A rail robot charges without contact when it parks beside a transmitter pad. This part hangs that pad from the end of a steel rail hanger.

Datum: centre of the hanger's underside; x across the rail, y along it, z up.

- Hanger: its side face is the plane y = 40, 48 mm high from z = 0, and ends at x = 183. It has two 5.5 mm holes at x = 152 and 171, z = 18.
- Pad: 26 × 120 × 62 mm, 0.42 kg. Its back is the plane x = 186, centred at y = −17, z = −117. Two M4 threads in the back lie at y = −62 and 28, z = −117.
- The pad's front must stay open: the robot's receiver passes 14 mm from it.
- The robot's roof passes at z = −154; stay above it.
- A cable plugs into the pad's top.
- Damp air, up to 40 °C.
- Needed: 60 a year.

The hanger's face and the pad's back stand at right angles, so a sheet with a single bend joins them. I cut it by laser from 3 mm aluminium 5052, fold it once, tumble it and powder coat it, which also keeps the aluminium off the hanger's steel.

The short leg lies on the hanger's side at y = 40 to 43 and takes both M5 bolts. It is 48 mm high, as the hanger is. The long plate lies behind the pad at x = 186 to 189, 3 mm past the hanger's end, and takes two M4 screws from outside.

The pad weighs only 4 N, so I taper the plate: 40 mm wide at the top with the fold, and 114 mm at the bottom where the screws are 90 mm apart. The plug on the pad's top stays free on three sides. The plate ends at z = −144, 10 mm above the passing roof.

The part in OpenSCAD (millimetres):

```openscad
// Charger bracket.

$fn = 96;

CLEAR_4 = 4.5;
CLEAR_5 = 5.5;
RAIL_Z = 296;
RAIL_H = 80;
HANGER_W = 80;
HANGER_H = 48;
HANGER_T = 3;
SPACER_H = 18;
FITTING_XS = [152, 171];
FITTING_Z = 18;
PAD = [26, 120, 62];  // charging receiver and transmitter
PAD_GAP = 14;
PAD_LIFT = 6;
ROOF = 240;
CHARGER_AT = [133, -40];
eps = 0.01;

HANGER_Z = RAIL_H + SPACER_H;

face = CHARGER_AT[0] + 1.5 * PAD[0] + PAD_GAP + HANGER_T;
back = HANGER_W / 2 + HANGER_T;
low = ROOF + PAD_LIFT - RAIL_Z - HANGER_Z;
fold = 2 * HANGER_T;

function unit(v) = v / norm(v);

// The points that round a convex corner b, between a and c, to radius r.
function rounded(a, b, c, r, steps = 24) =
    let (
        to_a = unit(a - b),
        to_c = unit(c - b),
        half = acos(to_a * to_c) / 2,
        centre = b + unit(to_a + to_c) * r / sin(half),
        start = atan2(-to_a.y, -to_a.x) - 90,
        sweep = 180 - 2 * half
    )
    [for (i = [0 : steps])
        let (angle = start + sweep * i / steps)
        centre + r * [cos(angle), sin(angle)]];

// A convex face through counterclockwise [x, y, r] corners; r rounds the corner.
module outline(points) {
    n = len(points);
    xy = [for (p = points) [p[0], p[1]]];
    polygon([
        for (k = [0 : n - 1])
            each points[k][2] > 0
                ? rounded(xy[(k + n - 1) % n], xy[k], xy[(k + 1) % n], points[k][2])
                : [xy[k]]
    ]);
}

module plate() {
    translate([face - HANGER_T, 0, 0])
        rotate([90, 0, 90])
            linear_extrude(HANGER_T)
                outline([
                    [back - PAD[1], low + 4, 4],
                    [back - fold, low + 4, 4],
                    [back - fold, HANGER_H, 0],
                    [back - 40, HANGER_H, 10],
                    [back - PAD[1], low + PAD[2], 10]
                ]);
}

// A square bend and its leg.
module flange() {
    translate([face - fold, back - fold, 0])
        rotate_extrude(angle = 90)
            translate([HANGER_T, 0])
                square([HANGER_T, HANGER_H]);
    translate([0, back, 0])
        rotate([90, 0, 0])
            linear_extrude(HANGER_T)
                outline([
                    [FITTING_XS[0] - 10, 0, 3],
                    [face - fold, 0, 0],
                    [face - fold, HANGER_H, 0],
                    [FITTING_XS[0] - 10, HANGER_H, 3]
                ]);
}

module hole(d) {
    translate([0, 0, -eps])
        cylinder(d = d, h = HANGER_T + 2 * eps);
}

difference() {
    union() {
        plate();
        flange();
    }
    for (x = FITTING_XS)
        translate([x, back, FITTING_Z])
            rotate([90, 0, 0])
                hole(CLEAR_5);
    for (y = [-1, 1])
        translate([face - HANGER_T, back - PAD[1] / 2 + y * 45, low + PAD[2] / 2])
            rotate([90, 0, 90])
                hole(CLEAR_4);
}
```
